Under a soft pouch cell, 37 mm wide, hard components come close in two places, and the cell mustn't rub on their edges when the car is bumped. One is a steel radio shield 15.8 mm long, its top 1.1 mm below the cell; about 10 mm of its width lies under the cell. The other is a pair of sockets 17 mm apart between centres, each 4 mm wide and 4.3 deep, with tops 1.3 mm below the cell. One kind of piece should serve both places, 40,000 a year in all, and stay with the cell when it is lifted out.

The two sockets span 17 + 4 = 21 mm, which sets the length. The same length covers the 15.8 mm shield with some to spare at both ends. A width of 11 mm covers the sockets' depth, and most of the shield that lies under the cell.

The foam is 1.5 mm thick. It is squeezed by 0.4 mm over the shield and 0.2 mm over the sockets, so it touches in both places but pushes only lightly on the pouch. It is die cut from self-adhesive sheet, with the adhesive toward the cell, so it comes out with the cell and the components stay clean. The corners have a 2 mm radius.

CAD program (build123d, mm):

```python
"""Cell cushion."""

from build123d import *

PAD_R = 2
CUSHION_L = 21
CUSHION_W = 11
CUSHION_T = 1.5

with BuildPart() as cushion:
    with BuildSketch():
        RectangleRounded(CUSHION_L, CUSHION_W, PAD_R)
    extrude(amount=CUSHION_T)

result = cushion.part
```
